Structure between a welding robot's elbow and wrist, housing two motors. Origin: wrist centre; x forward, z up.

- Rear: shaft flange 111.85 × 6 mm, front face at x = −425, eight 6.6 mm holes on 97 mm, 5 mm pin at 48.5 mm radius; screw heads 6 mm. The elbow ends at x = −440. A 12 mm cable enters centrally.
- Front: wrist axis along y. Bearing 70 × 10 mm, outer face y = −65, clamped by a ring with eight M3 on 78 mm. The wrist swings up to 85 mm about it beyond y = −49.
- Drive lines at y = −81, 21 above and 15 below a centre line rising 11° rearward. Bearing block 42 × 76 × 38 mm, 50 to 92 back, from y = −62 to −100. Motors 60 mm square, faces 146 and 305 back, feet 45 mm wide at y = −60, slid on lengthwise.
- A cover meets it at y = −84.
- Peak: 612 N m bending, 130 N m twist. Light; greased gears in front.
- 200 a year.

Motors and bearing block go in from the side, so I make an open half shell that the cover closes. Sand-cast A356 round one core, with 5 mm walls round the motors, keeps it light, and 200 a year doesn't repay a die.

Left solid round its bore, the root would be up to some 60 mm thick, with over 2 kg between x = −402 and −240, and so thick a lump beside 5 mm walls invites shrinkage pores. So the core widens behind the flange's threads until 8 mm of wall is left, and 13 mm round the 26 mm cable hole, which saves over 1 kg. At 110 mm across, 8 mm bears the 612 N m at some 10 MPa. The flange is 38 mm thick as cast, so a riser sits on it. Some 20 mm stays where the root runs out into the shell, and 27 mm as cast under the rear motor's foot; the 8 mm wall freezes before them and cuts them off from that riser, so chills in the mould cool both. The core is held in the bore and the cable hole.

The seats for wrist bearing, block and motors all face the cover side, so one set-up holds them in line. The bearing seat is 9.7 mm deep: the 10 mm ring stands 0.3 mm proud and is clamped. The block's cradle leaves 0.1 mm a side for sealant, which keeps grease off the motors. Two grooves guide the motors' feet along their shafts.

At the rear a 112 mm recess, 12 mm deep, takes flange and screw heads level with the end face, 3 mm off the elbow. Eight M6 share the bending: 2 × 612 / (8 × 0.0485) = 3.2 kN at most, against some 9 kN of preload. A 52 mm bore lets the cable in.

CAD program (FreeCAD, mm):

```python
"""Forearm."""

import math
import FreeCAD as App
import Part
from FreeCAD import Vector

FOREARM = 700
STOCK = 3
SEAM_STOCK = 2
PINCH = 0.3
SEAL_GAP = 0.1
PITCH = {2.5: 0.45, 3: 0.5, 4: 0.7, 5: 0.8, 6: 1, 8: 1.25, 10: 1.5, 12: 1.75, 16: 2}
TAP_DRILL = {2.5: 2.05, 3: 2.5, 4: 3.3, 5: 4.2, 6: 5, 8: 6.8, 10: 8.5, 12: 10.2, 16: 14}
DRILL_POINT = 0.3  # height of a 118 degree point, in diameters


def sin(degrees):
    return math.sin(math.radians(degrees))


def cos(degrees):
    return math.cos(math.radians(degrees))


def plane(origin, x_dir, z_dir):
    x, z = Vector(*x_dir), Vector(*z_dir)
    return App.Placement(Vector(*origin), App.Rotation(x, z.cross(x), z, "ZXY"))


def placed(shape, on):
    return shape.transformed(on.toMatrix())


def UP(z, x=0, y=0):
    return plane((x, y, z), (1, 0, 0), (0, 0, 1))


def DOWN(z, x=0, y=0):
    return plane((x, y, z), (1, 0, 0), (0, 0, -1))


def NEAR(y, x=0, z=0):
    return plane((x, y, z), (1, 0, 0), (0, -1, 0))


def FAR(y, x=0, z=0):
    return plane((x, y, z), (1, 0, 0), (0, 1, 0))


def FRONT(x, y=0, z=0):
    return plane((x, y, z), (0, 1, 0), (1, 0, 0))


def REAR(x, y=0, z=0):
    return plane((x, y, z), (0, -1, 0), (-1, 0, 0))


CENTRE = [(0, 0)]


def polar(r, *angles):
    return [(r * cos(a), r * sin(a)) for a in angles]


def circle(d, count, start=0):
    return polar(d / 2, *(start + 360 * k / count for k in range(count)))


def corners(w, h, x=0, y=0):
    return [(x + i * w / 2, y + j * h / 2) for i, j in ((-1, -1), (1, -1), (1, 1), (-1, 1))]


def revolved(*profile):
    """Revolves (diameter, height) points about Z."""
    points = [Vector(d / 2, 0, z) for d, z in dict.fromkeys(profile)]
    return Part.Face(Part.makePolygon(points + points[:1])).revolve(Vector(0, 0, 0), Vector(0, 0, 1), 360)


def holes(face, spots, d, depth, kind="drill", through=True, sink=None):
    """The room that like holes in a face take. Tapped: d is the thread and depth its length. sink: (diameter, height) of the counterbore above the face.
    kind: drill, flat (bottomed), ream or tap."""
    mouth = [(0, sink[1]), sink, (sink[0], 0), (d, 0)] if sink else [(0, 0), (d, 0)]
    if through or kind == "flat":
        room = revolved(*mouth, (d, -depth), (0, -depth))
    else:
        core, pilot = d, depth
        if kind == "tap":
            core, pilot = TAP_DRILL[d], depth + 3 * PITCH[d]
        elif kind == "ream":
            core, pilot = d - 0.2, depth + 0.5
        step = [(d, -depth), (core, -depth)] if core != d else []
        room = revolved(*mouth, *step, (core, -pilot), (0, -pilot - DRILL_POINT * core))
    return [placed(room, face * App.Placement(Vector(x, y, 0), App.Rotation())) for x, y in spots]


def tapped(face, spots, thread, depth, through=False, sink=None):
    return holes(face, spots, thread, depth, "tap", through, sink)


def reamed(face, spots, d, depth):
    return holes(face, spots, d, depth, "ream", False)


def zero_mark(face):
    """One of two pips that face each other across a joint when its axis is at zero."""
    return holes(face, CENTRE, 3, 1.5, through=False)


def outline(points):
    """A closed polygon in XY. A third number rounds that corner."""
    bends = []
    for k, (x, y, *r) in enumerate(points):
        p = Vector(x, y, 0)
        if r and r[0]:
            u = (Vector(*points[k - 1][:2], 0) - p).normalize()
            v = (Vector(*points[(k + 1) % len(points)][:2], 0) - p).normalize()
            half = u.getAngle(v) / 2
            reach = r[0] / math.tan(half)
            middle = p + (u + v).normalize() * (r[0] / math.sin(half) - r[0])
            bends.append([p + u * reach, middle, p + v * reach])
        else:
            bends.append([p])
    edges = []
    for k, bend in enumerate(bends):
        edges.append(Part.makeLine(bends[k - 1][-1], bend[0]))
        if len(bend) == 3:
            edges.append(Part.Arc(*bend).toShape())
    return Part.Wire(edges)


def prism(on, points, height):
    return placed(Part.Face(outline(points)).extrude(Vector(0, 0, height)), on)


def rounded_box(w, h, r, x=0, y=0):
    return [(*c, r) for c in corners(w, h, x, y)]


def span(x0, x1, y0, y1, r=0):
    return [(*c, r) for c in ((x0, y0), (x1, y0), (x1, y1), (x0, y1))]


def boss(on, d, height):
    return placed(Part.makeCylinder(d / 2, height), on)


def pocket(floor, size, height, lead=0):
    """A milled room above a floor: size is a diameter or (length, width, corner radius). lead: chamfer at its mouth."""
    if isinstance(size, tuple):
        return prism(floor, rounded_box(*size), height)
    return placed(revolved((0, 0), (size, 0), (size, height - lead), (size + 2 * lead, height), (0, height)), floor)


def spline(points, ways):
    """A cubic spline through points at the parameters 0, 1, 2 and so on, with the given derivatives at its ends."""
    last = len(points) - 1
    g, h = points[0] + ways[0] * (1 / 3), 0
    sweep = [(g, h)]
    for k in range(1, last):
        a = 1 / 4 if k == 1 else 1 / 6
        c = 1 / 4 if k == last - 1 else 1 / 6
        pivot = 1 - a - c - a * h
        g, h = (points[k] - g * a) * (1 / pivot), c / pivot
        sweep.append((g, h))
    poles = [points[-1], points[-1] - ways[1] * (1 / 3)]
    for g, h in reversed(sweep):
        poles.append(g - poles[-1] * h)
    poles.append(points[0])
    curve = Part.BSplineCurve()
    curve.buildFromPolesMultsKnots(poles[::-1], [4] + [1] * (last - 1) + [4], [float(k) for k in range(last + 1)], False, 3)
    return curve.toShape()


def section(x, y0, y1, z0, z1, n, mid, slope, below):
    """The outline across X at x: y0 to y1 wide at height mid, z0 to z1 high. n: 2 an ellipse, 3 full, 6 nearly square. Both halves lean in from mid by slope, the draft."""
    y, half, edges = (y0 + y1) / 2, (y1 - y0) / 2, []
    for high in [z0 - mid] if below else [z1 - mid, z0 - mid]:
        lean = min(slope * abs(high), 0.6 * half)
        turns = [k * math.pi / 400 for k in range(401)]
        rise = [abs(math.sin(t)) ** (2 / n) if 0 < k < 400 else 0 for k, t in enumerate(turns)]
        fine = [Vector(x, y + (half - lean * r) * math.copysign(abs(math.cos(t)) ** (2 / n), math.cos(t)), mid + high * r) for t, r in zip(turns, rise)]
        run = [0]
        for a, b in zip(fine, fine[1:]):
            run.append(run[-1] + (b - a).Length)
        points = [fine[0]]
        for k in range(1, 12):
            s = run[-1] * k / 12
            i = next(i for i in range(400) if run[i + 1] > s)
            points.append(fine[i] + (fine[i + 1] - fine[i]) * ((s - run[i]) / (run[i + 1] - run[i])))
        points.append(fine[-1])
        ways = [Vector(0, -lean, way * high).normalize() * (run[-1] / 12) for way in (1, -1)]
        edges.append(spline(points, ways))
    if below:
        edges.append(Part.makeLine(Vector(x, y0, mid), Vector(x, y1, mid)))
    return Part.Wire(edges)


def rounded(s, depth):
    """Rows that close the end s over depth: a barrel about z, which narrows at its tip, for draft."""
    x, y0, y1, z0, z1, n, mid = s
    y, out = (y0 + y1) / 2, []
    for f in (0.12, 0.2, 0.3, 0.4, 0.5, 0.6, 0.7, 0.8, 0.87, 0.93, 0.97, 0.99, 1):
        fz = 1 - (1 - f) ** 4 * 1.3
        out.append((x + depth * (1 - math.sqrt(1 - f * f)), y + (y0 - y) * f, y + (y1 - y) * f, mid + (z0 - mid) * fz, mid + (z1 - mid) * fz, n, mid))
    return out


def even(rows):
    """Rows at even steps, on curves that pass through the given ones and never overshoot them: a loft through uneven sections bulges."""
    steps = [math.hypot(b[0] - a[0], max(abs(v - u) for u, v in zip(a[1:5], b[1:5]))) for a, b in zip(rows, rows[1:])]
    rates = [[(v - u) / h for u, v in zip(a, b)] for a, b, h in zip(rows, rows[1:], steps)]
    slopes = [rates[0], *([2 * p * q / (p + q) if p * q > 0 else 0 for p, q in zip(a, b)] for a, b in zip(rates, rates[1:])), rates[-1]]
    out, count = [], min(max(round(sum(steps) / 15), 20), 40)
    for i in range(count):
        s, k = i * sum(steps) / (count - 1), 0
        while k < len(steps) - 1 and s > steps[k]:
            s, k = s - steps[k], k + 1
        t, h = s / steps[k], steps[k]
        out.append([(1 + 2 * t) * (1 - t) ** 2 * a + t * (1 - t) ** 2 * h * p + t * t * (3 - 2 * t) * b + t * t * (t - 1) * h * q for a, b, p, q in zip(rows[k], rows[k + 1], slopes[k], slopes[k + 1])])
    return out


def laid(rows, wall, start, end):
    rows = [(*r[:6], r[6] if len(r) > 6 else (r[3] + r[4]) / 2) for r in rows]
    if wall:
        def slope(k, i):
            a, b = rows[max(k - 1, 0)], rows[min(k + 1, len(rows) - 1)]
            return (b[i] - a[i]) / (b[0] - a[0])

        rows = [(r[0], *[r[i] + wall * math.hypot(1, slope(k, i)) * (1 if i % 2 else -1) for i in range(1, 5)], *r[5:]) for k, r in enumerate(rows)]
    for way, depth in ((1, start), (-1, end)):
        first, rest = (rows[0], rows[1:]) if way > 0 else (rows[-1], rows[-2::-1])
        first = (first[0] + way * (wall if depth else -bool(wall)), *first[1:])
        rows = ((rounded(first, way * max(depth - wall, 1)) if depth else [first]) + rest)[::way]
    return even(rows)


def body(rows, wall=0, start=0, end=0, below=False, draft=1.5, at=App.Placement()):
    """A smooth solid along X through rows (x, y0, y1, z0, z1, n, mid); mid may be left off.
    start, end: the depth over which that end closes, inside the first or last x, and the next row lies further in than depth; 0 cuts it square and leaves it open.
    With wall: the room inside, which runs past an open end. below: gives only what lies below mid; a room then reaches 1 past it. at: where X, Y and Z lie."""
    rows = [(*r[:6], r[6] + (1 if below and wall else 0)) for r in laid(rows, wall, start, end)]
    near = [(rows[max(k - 1, 0)], rows[min(k + 1, len(rows) - 1)]) for k in range(len(rows))]
    steep = [min(math.hypot(1, max(abs(b[1] - a[1]), abs(b[2] - a[2])) / (b[0] - a[0])), 4) for a, b in near]
    wires = [placed(section(*r, math.tan(math.radians(draft)) * s, below), at) for r, s in zip(rows, steep)]
    return Part.makeLoft(wires, True, False, False, 8)


J4_FRONT = 260
ROOT_X = J4_FRONT + 3 - FOREARM
SEAM_Y = -84
BEAM_WALL = 5
ROOT_WALL, LEAD_WALL = 8, 13  # of the hollow root, and round the cable hole, for its bush
BEAM_ROWS = [  # along the arm, lower and upper edge, inner face, crown of the cover; the raw inside stays 2.5 or more off the motors
    (-436, -18, 101, 39, 119), (-372, -13, 106, 39, 120), (-335, -5, 108, 39, 120), (-290, 1, 109, 39, 120), (-240, 1, 109, 39, 120),
    (-140, -20, 93, 39, 120), (-70, -39, 78, 50, 109), (-14, -51, 63, 50, 104), (56, -52, 60, 50, 102)]
BEAM_FORM = dict(start=40, end=56, at=NEAR(0))
ROOT_ROWS = [  # along the arm, near, far, low, high, fullness
    (ROOT_X - STOCK, -68, 68, -68, 68, 2), (-412, -69, 68, -68, 69, 2), (-372, -74, 54, -46, 80, 2.4), (-334, -77, 28, -20, 90, 3), (-290, -78, -2, -5, 94, 3.4), (-240, -76, -28, 4, 88, 3.4), (-195, -70, -44, 16, 66, 3)]
BEAM_SLOPE, SHAFT_Y, J5_LINE, J6_LINE, J5_MOTOR_U, J6_MOTOR_U = 11, -81, 21, -15, 146, 305  # the two drive lines
J5_Y, J5_WIDE, BRACKET_Y, BRACKET_WIDE = -65, 10, -60, 45  # the J5 bearing's outer face and width, and the motors' feet
BLOCK_FRONT = 50
BLOCK_REAR = 92
BLOCK_Y = -62
BLOCK_WIDE = 76
BLOCK_LONG = BLOCK_REAR - BLOCK_FRONT
BORE_D, SPINDLE_FLANGE, SPINDLE_SCREWS = 52, 112, circle(97, 8, 22.5)
COVER_SCREWS = [(-423, 30), (-362, -2), (-232, 9), (-140, -12), (-44, -38), (49, 10), (-28, 59), (-104, 78), (-190, 97.5), (-331, 101)]
J5_RING_SCREWS = circle(78, 8, 22.5)


def beam(u, v, y=SHAFT_Y):
    """A point u back from the wrist along the drive lines, and v above the line through its centre."""
    return Vector(-u * cos(BEAM_SLOPE) + v * sin(BEAM_SLOPE), y, u * sin(BEAM_SLOPE) + v * cos(BEAM_SLOPE))


def BEAM(y, u=0, v=0):
    return plane(beam(u, v, y), (cos(BEAM_SLOPE), 0, -sin(BEAM_SLOPE)), (0, -1, 0))


def ALONG(u, v):
    return plane(beam(u, v), (sin(BEAM_SLOPE), 0, cos(BEAM_SLOPE)), (cos(BEAM_SLOPE), 0, -sin(BEAM_SLOPE)))


BRACKET_SCREWS = [(z, x) for z in (18, 32) for x in (-17.5, 17.5)]
BLOCK_SCREWS, BLOCK_DOWELS = corners(17, 86, 28), [(28, -43), (28, 43)]
BLOCK_V = (J5_LINE + J6_LINE) / 2
DRIVE_LINES = [(J5_MOTOR_U, J5_LINE), (J6_MOTOR_U, J6_LINE)]
FOREARM_SEAM = pocket(NEAR(SEAM_Y, -190, 30), (510, 180, 0), SEAM_STOCK)
FOREARM_COVER_THREADS = tapped(NEAR(SEAM_Y), COVER_SCREWS, 4, 9)
J5_FLOOR = NEAR(J5_Y + PINCH)
FOREARM_J5_FACE = pocket(J5_FLOOR, 88, STOCK + 1)
FOREARM_J5_SEAT = pocket(NEAR(J5_Y + J5_WIDE), 70, J5_WIDE - PINCH, lead=0.3)
FOREARM_J5_SEAL_SEAT = pocket(NEAR(-48), 63, 7, lead=0.5)
FOREARM_J5_THREADS = tapped(J5_FLOOR, J5_RING_SCREWS, 3, 8)
FOREARM_CRADLE = pocket(BEAM(BLOCK_Y + SEAL_GAP, BLOCK_FRONT + BLOCK_LONG / 2, BLOCK_V), (BLOCK_LONG + 12, BLOCK_WIDE + 2 * SEAL_GAP, 5), BLOCK_Y + SEAL_GAP - SEAM_Y)
BLOCK_FACE = BEAM(SEAM_Y, BLOCK_REAR, BLOCK_V)
FOREARM_BLOCK_THREADS = tapped(BLOCK_FACE, BLOCK_SCREWS, 5, 14)
FOREARM_BLOCK_DOWELS = reamed(BLOCK_FACE, BLOCK_DOWELS, 5, 8)
FOREARM_GREASE = tapped(UP(60.5, 0, -73), CENTRE, 6, 7, True) + tapped(DOWN(-51, -18, -73), CENTRE, 6, 7, True)  # inlet and drain
FOREARM_MARKS = zero_mark(UP(68.5, ROOT_X + 7)) + zero_mark(FRONT(55, -68))
TOP_PAD_X, TOP_PAD_Z = -136, 97  # a pad for a hose clip
FOREARM_PAD_THREAD = tapped(UP(TOP_PAD_Z, TOP_PAD_X, -72), CENTRE, 4, 4.5)
EARTH_Y, EARTH_X, EARTH_Z = -53, -335, 10
FOREARM_EARTH = tapped(NEAR(EARTH_Y, EARTH_X, EARTH_Z), CENTRE, 4, 8, sink=(16, 4))
FOREARM_BRACKET_PADS = [pocket(BEAM(BRACKET_Y, u - 25, v), (40, BRACKET_WIDE, 5), STOCK + 1) for u, v in DRIVE_LINES]  # grooves that guide the motors onto their shafts
FOREARM_BRACKET_THREADS = [h for u, v in DRIVE_LINES for h in tapped(BEAM(BRACKET_Y, u, v), BRACKET_SCREWS, 4, 9)]
FOREARM_LEAD_WAY = holes(NEAR(-51, -384, 8), CENTRE, 26, 35, "flat")  # passes the motor plugs one by one
FOREARM_ROOT = pocket(REAR(ROOT_X), (146, 146, 0), STOCK)
SPINDLE_FLOOR = REAR(ROOT_X + 12)
FOREARM_SPINDLE_SEAT = pocket(SPINDLE_FLOOR, SPINDLE_FLANGE, 12, lead=0.5)
FOREARM_SPINDLE_THREADS = tapped(SPINDLE_FLOOR, SPINDLE_SCREWS, 6, 12)
FOREARM_SPINDLE_DOWEL = reamed(SPINDLE_FLOOR, polar(48.5, 90), 5, 6)


def beam_body(wall=0):
    """The casting's half of the forearm, with stock at the seam."""
    return body([(*row, 6, -SEAM_Y + SEAM_STOCK) for row in BEAM_ROWS], wall, below=True, **BEAM_FORM)


def forearm_outer():
    pad = [placed(outline(span(-half, half, 84, top, 3)), NEAR(y, TOP_PAD_X)) for y, half, top in ((SEAM_Y - SEAM_STOCK, 8, TOP_PAD_Z), (-62, 7, TOP_PAD_Z - 0.6))]
    return beam_body().fuse(body(ROOT_ROWS, draft=0)).fuse(Part.makeLoft(pad, True, True))


def forearm_room():
    room = beam_body(BEAM_WALL)
    room = room.cut(boss(FRONT(ROOT_X - 5), 124, 40))
    room = room.cut(boss(FAR(J5_Y - STOCK), 86, 30))
    room = room.cut(prism(NEAR(EARTH_Y - 2, EARTH_X, EARTH_Z), span(-7, 7, -16, 7, 4), -25))
    hollow, floor, top = BLOCK_WIDE / 2 - STOCK, SHAFT_Y - BLOCK_Y + STOCK, SHAFT_Y - SEAM_Y + SEAM_STOCK + 4
    room = room.cut(prism(ALONG(BLOCK_REAR, BLOCK_V), [(-70, -50), (-70, top), (-hollow - 1, top), (-hollow, floor, 5), (hollow, floor, 5), (hollow + 1, top), (70, top), (70, -50)], BLOCK_LONG))  # cradle
    for u, v in DRIVE_LINES:
        room = room.cut(prism(BEAM(-30, u - 25, v), rounded_box(26, BRACKET_WIDE + 10, 5), -30 - BRACKET_Y + STOCK))
    room = room.cut([placed(revolved((0, 0), (13, 0), (11, 60), (0, 60)), NEAR(-30, x, z)) for x, z in COVER_SCREWS])
    return room.Solids[0]


def forearm_bore():
    """The bore, and the room that it opens into behind the flange's threads."""
    floor = -BEAM_ROWS[0][3] - BEAM_WALL  # of the motors' room
    y = floor + ROOT_WALL
    bore = body(ROOT_ROWS, ROOT_WALL, draft=0)
    bore = bore.common(prism(FRONT(ROOT_X + 35), [(y, 120), (y, -18, 4), (-90, -18), (-90, -90), (90, -90), (90, 120)], 142))  # leaves a wall beside and below the motors' room
    bore = bore.cut(boss(NEAR(floor + LEAD_WALL, -384, 8), 42, 10))  # round the cable hole
    bore = bore.fuse(boss(FRONT(ROOT_X - 10), BORE_D, 60))
    return bore.Solids[0]


forearm = forearm_outer().cut([forearm_room(), forearm_bore()])
forearm = forearm.cut([FOREARM_SEAM, FOREARM_J5_FACE, FOREARM_J5_SEAT, FOREARM_J5_SEAL_SEAT, FOREARM_CRADLE, *FOREARM_BRACKET_PADS, FOREARM_ROOT, FOREARM_SPINDLE_SEAT])
forearm = forearm.cut(FOREARM_COVER_THREADS + FOREARM_J5_THREADS + FOREARM_BLOCK_THREADS + FOREARM_BLOCK_DOWELS + FOREARM_EARTH + FOREARM_BRACKET_THREADS + FOREARM_LEAD_WAY
                      + FOREARM_SPINDLE_THREADS + FOREARM_SPINDLE_DOWEL + FOREARM_PAD_THREAD + FOREARM_GREASE + FOREARM_MARKS)

result = forearm.removeSplitter()
Part.show(result)
```
